One turn of a toy's crankshaft must lift a lever by 6 mm and let it down again. The same piece is the sprung half of the slip clutch.

Shaft: steel, 4.6 mm, with flats 1.6 and 1.05 mm from its axis. Seen from the gear's side, the high point lies 4.5° anticlockwise of the 1.6 flat's normal.

Along the shaft from the driving gear's end face:
- gear (acetal): hub 7.6 mm, four radial dogs at 90°, 0.6 high, 0.3 wide on top, flanks at 27° to the face
- up to 1.8: a wheel of 7.9 mm radius, on an axis 12.5 mm away
- 2.4 to 5.2: the lever's flat underside, pressing with up to 7.5 N
- 12.8: the shoulder behind the clutch spring. The spring is 6.4 mm across and gives its 20 N at 7.7 mm long.

From 1.8 to 6.5, stay within 10.5 mm of the shaft's axis; beyond 6.5 a crown gear leaves only 6.1 mm. The piece turns at 74 rpm, greased. 300,000 a year.

A plain eccentric disc lifts a flat lever smoothly by twice its throw, so 6 mm asks for 3 mm. With a radius of 7 mm it sweeps 10 mm, inside the 10.5 allowed.

I mould it in PA6, which runs well against the acetal gear. The disc is sunk in one half of the mould, so no parting line crosses its track.

The track lies from 2.7 to 5.1 mm, under the lever. When the clutch slips, the cam moves 0.6 mm along the shaft and the lever still rests on it. The face at 5.1 mm seats the spring at its 7.7 mm length.

A 7.6 mm hub reaches back to the gear, 0.85 mm clear of the neighbouring wheel. Its end has four grooves, 0.06 mm larger than the dogs, so the flanks carry the torque.

The bore copies the shaft's unequal flats with 0.12 mm of play. The cam slides freely, and goes on in one position only.

CAD program (CadQuery, mm):

```python
"""Clutch cam. The shaft's axis is y, the gear's end face lies at y = -4.8, and the high point is toward -z."""

import math
import cadquery as cq


def bearing(a, b):
    return math.degrees(math.atan2(b[1] - a[1], b[0] - a[0]))


HIP = (-10, 80)
CRANK = (22, 77.5)
SHAFT_D = 4.6
SHAFT_FLATS = (-1.6, 1.05)
DOG_D, DOG_Y, DOG_H, DOG_TOP, DOG_FLANK, DOGS = 7.6, -4.8, 0.6, 0.3, 63, 4
CAM_R, CAM_THROW, CAM_Y = 7, 3, (-2.1, 0.3)


def lead_in(y, d, lead):
    """The chamfer of a hole of d, whose mouth opens toward -y."""
    return cq.Workplane(
        obj=cq.Solid.makeCone(
            d / 2 + lead + 0.1, d / 2 - 0.1, lead + 0.2, cq.Vector(0, y - 0.1, 0), cq.Vector(0, 1, 0)
        )
    )


def flatted(length, d, play=0):
    """The crankshaft's section where it is d across."""
    low, high = SHAFT_FLATS[0] - play / 2, SHAFT_FLATS[1] + play / 2
    flats = cq.Workplane("XY").box(10, length, high - low).translate((0, 0, (low + high) / 2))
    return cq.Workplane("XZ").circle((d + play) / 2).extrude(length / 2, both=True).intersect(flats)


def dogs(play=0):
    """The clutch's radial teeth. Greased, and with the cam's drag on the shaft's flats, they slip at 60 to 90 mN m, twice what walking and biting take."""
    start, end = 1.2, DOG_D / 2 + 1
    long, wide, high = end - start, DOG_TOP + play, DOG_H + play + 0.2
    grow = high * math.tan(math.radians(DOG_FLANK))
    bar = (
        cq.Workplane("XY")
        .wedge(
            long + 2 * grow, high, wide + 2 * grow,
            grow, grow, grow + long, grow + wide,
            centered=(True, False, True),
        )
        .translate(((start + end) / 2, DOG_Y - 0.2, 0))
    )
    return [bar.rotate((0, 0, 0), (0, 1, 0), 360 * k / DOGS) for k in range(DOGS)]


cam = (
    cq.Workplane("XZ", origin=(0, CAM_Y[1], 0))
    .center(0, -CAM_THROW)
    .circle(CAM_R)
    .extrude(CAM_Y[1] - CAM_Y[0])
)
hub = cq.Workplane("XZ", origin=(0, CAM_Y[0], 0)).circle(DOG_D / 2).extrude(CAM_Y[0] - DOG_Y)
cam = cam.union(hub)

for dog in dogs(0.06):
    cam = cam.cut(dog)

bore = flatted(20, SHAFT_D, 0.12).rotate((0, 0, 0), (0, 1, 0), -bearing(HIP, CRANK))
cam = cam.cut(bore).cut(lead_in(DOG_Y, SHAFT_D + 0.12, 0.3))

result = cam
```
